Under the right wing of a survey drone, an aileron servo lies in an open bay that needs a flush, removable cover. From the root of the servo's shaft, the bay reaches 42 mm inboard, 10 outboard, 22 forward and 34 aft. Its sloping seat lies 10.6 mm below the shaft at the front edge and 7.2 mm at the rear; the wing's surface is about 2.6 and 1.4 mm lower still.

The servo is 10 mm thick. Its two lugs, 2 mm thick and level with the shaft, have M2 screw positions 15 mm inboard, 11 mm forward and 27 mm aft. At its 0.9 N·m peak they see about 24 N each. A 2.5 mm thick arm, 7 mm wide and starting 1 mm outboard, points down through the cover and swings 23° each way. The aileron's pushrod is pinned to it 16 mm from the shaft, outside the cover, by a clevis 6 mm wide. The yearly need is 40.

Since the bay is open only from below, the cover can also hold the servo. Two 7.4 mm posts reach from it to the lugs, and the same two M2 screws clamp lug and cover together. That saves a second set of screws and leaves the servo free to lift out once the cover is off. The pushrod must be unpinned from the arm first, as the arm's slot is closed all round.

The plate is 51 × 55 mm, with a 0.5 mm seam all round. Its inner face is flat and its outer face follows the wing, so it thins from about 2.6 mm in front to 1.4 mm behind. Sintered PA12 gives that curve and the posts in one piece; it is printed on edge and painted.

Screw heads sink into 4.4 mm wells, with 2.6 mm of nylon under them to carry the 24 N. The arm passes through a slot 7.5 mm wide and 21 mm long, which leaves 2.5 mm beside each face and clears the full swing.

The part in CadQuery (millimetres):

```python
"""Aileron cover right.

It is drawn where it sits in the aircraft: x runs toward the left wing, y aft, z up, from the middle of the four lift rotors
at the height of the boom axes. The root of the servo's shaft lies at about (-914, 53, 4).
"""

import math
import cadquery as cq

SEAM = 0.5
PLAY = 0.2
WING = [(150, -172, 127, -10, 11.5, 1.5), (300, -152, 125, -10, 11.8, 1.5), (435, -133, 126, -10, 12, 1.5),
        (800, -76, 153, -5, 11.5, 1.5), (1020, -33, 173, -2, 11.2, 1.2), (1200, 15, 189, 1, 11, 1),
        (1330, 61, 203, 5, 10.5, 0.8), (1400, 93, 212, 10, 10, 0.6), (1450, 127, 220, 15, 10, 0.5),
        (1485, 166, 228, 20, 10, 0.5), (1500, 212, 234, 23, 12, 0.5)]
CAMBER, EDGE_T = 3.5, 1  # % of the chord; the trailing edge's thickness
WING_JOINTS = (790, 1165)  # the first is bonded and screwed, the tip is screwed on; set by the printer's room
AILERON_X = (800, 1155)
AILERON_HINGE = 0.75
SERVO, SERVO_OFFSET, LUG_Y, LUG_X = (30, 30, 10), -8, (-27, 11), -15  # 10 mm wing servo, about its shaft
ARM_X = 1
ARM_T = 2.5
HORN_X = 110
ROD_RUN = 56
COVER_Y = (-34, 22)
AILERON_COVER_X = (-42, 10)


def between(rows, at):
    """A table's sizes at a station, on curves that pass through its rows and never overshoot them."""
    k = min(max(sum(row[0] <= at for row in rows) - 1, 0), len(rows) - 2)
    step = rows[k + 1][0] - rows[k][0]
    t = (at - rows[k][0]) / step

    def slope(j, i):
        p, q = ((rows[n + 1][i] - rows[n][i]) / (rows[n + 1][0] - rows[n][0]) for n in (max(j - 1, 0), min(j, len(rows) - 2)))
        return 2 * p * q / (p + q) if p * q > 0 else 0

    return [(1 - t) ** 2 * ((1 + 2 * t) * rows[k][i] + t * step * slope(k, i))
            + t ** 2 * ((3 - 2 * t) * rows[k + 1][i] + (t - 1) * step * slope(k + 1, i)) for i in range(1, len(rows[0]))]


def spread(a, b, count):
    return [a + (b - a) * k / (count - 1) for k in range(count)]


def block(x, y, z):
    """A box between two values on each axis."""
    (x0, x1), (y0, y1), (z0, z1) = sorted(x), sorted(y), sorted(z)
    return cq.Workplane("XY", origin=(x0, y0, z0)).box(x1 - x0, y1 - y0, z1 - z0, centered=False)


def half_thickness(s, chord, thick):
    """NACA four-digit thickness at the share s of the chord, with a blunt trailing edge."""
    edge = min(EDGE_T, chord / 20)
    return thick / 20 * chord * (0.2969 * s ** 0.5 - 0.126 * s - 0.3516 * s ** 2 + 0.2843 * s ** 3 - 0.1036 * s ** 4) + edge / 2 * s


def mean_line(s, chord, camber):
    return camber / 100 * chord * (s * (0.8 - s) / 0.16 if s < 0.4 else (0.2 + 0.8 * s - s * s) / 0.36)


def foil(plane, chord, thick, camber):
    """An aerofoil with its nose at the plane's origin."""
    points = []
    for k in range(-9, 10):
        s = (k / 9) ** 2
        height = mean_line(s, chord, camber) + math.copysign(half_thickness(s, chord, thick), k)
        points.append(plane.toWorldCoords((chord * s, height)))
    return cq.Wire.assembleEdges([cq.Edge.makeSpline(points, parameters=list(range(len(points)))),
                                  cq.Edge.makeLine(points[-1], points[0])])


def wing_station(x):
    """The plane, chord and thickness of the wing's section at x."""
    nose, tail, z, thick, incidence = between(WING, x)
    a = math.radians(incidence)
    plane = cq.Plane((x, nose, z + (tail - nose) / 2 * math.tan(a)), (0, math.cos(a), -math.sin(a)), (1, 0, 0))
    return plane, tail - nose, thick


def wing_point(x, s):
    """The point of the wing's mean line at the share s of the chord."""
    plane, chord, _ = wing_station(x)
    return plane.toWorldCoords((chord * s, mean_line(s, chord, CAMBER)))


def wing_body(x0, x1):
    return cq.Solid.makeLoft([foil(*wing_station(x), CAMBER) for x in spread(x0, x1, 4)])


HINGE_ROOT, HINGE_TIP = (wing_point(x, AILERON_HINGE) for x in AILERON_X)
HINGE_WAY = HINGE_TIP - HINGE_ROOT
AILERON = cq.Location(cq.Plane(HINGE_ROOT, HINGE_WAY, HINGE_WAY.cross(HINGE_ROOT - wing_point(AILERON_X[0], 0.5))))
AILERON_SERVO = AILERON * cq.Location((HORN_X - ARM_X - ARM_T / 2, -ROD_RUN, 0))
AILERON_SEAT = (7.2, 10.6)


def make_aileron_cover_left():
    """A flush cover whose two posts clamp the servo's lugs."""
    # the servo lies turned over, so its y values change sign
    y0, y1 = -COVER_Y[0] - SEAM, -COVER_Y[1] + SEAM
    x0, x1 = AILERON_COVER_X[0] + SEAM, AILERON_COVER_X[1] - SEAM
    lugs = [(LUG_X, -y) for y in LUG_Y]
    half = SERVO[1] / 2 + PLAY

    # all that lies over the cover's sloping seat, and the posts
    cover = (
        cq.Workplane("YZ", origin=(x0, 0, 0))
        .polyline([(y0, -AILERON_SEAT[0]), (y1, -AILERON_SEAT[1]), (y1, -20), (y0, -20)]).close()
        .extrude(x1 - x0)
        .union(cq.Workplane("XY", origin=(0, 0, -1)).pushPoints(lugs).circle(7.4 / 2).extrude(-12))
    )

    # the servo's room
    cover = cover.cut(block((-SERVO[0] - PLAY, 1), (-SERVO_OFFSET - half, -SERVO_OFFSET + half),
                            (-SERVO[2] / 2 - 0.1, SERVO[2] / 2 + 0.1)))

    # clearance holes, and wells for the screws' heads
    cover = (
        cover
        .cut(cq.Workplane("XY", origin=(0, 0, -4.6)).pushPoints(lugs).circle(2.4 / 2).extrude(12))
        .cut(cq.Workplane("XY", origin=(0, 0, -3.6)).pushPoints(lugs).circle(4.4 / 2).extrude(-12))
    )

    # the servo arm's slot
    cover = cover.cut(block((ARM_X - 2.5, ARM_X + ARM_T + 2.5), (-10.5, 10.5), (-20, 0)))

    skin = cq.Workplane(obj=wing_body(*WING_JOINTS))
    return cq.Workplane(obj=cover.val().moved(AILERON_SERVO)).intersect(skin)


result = make_aileron_cover_left().mirror("YZ")
```
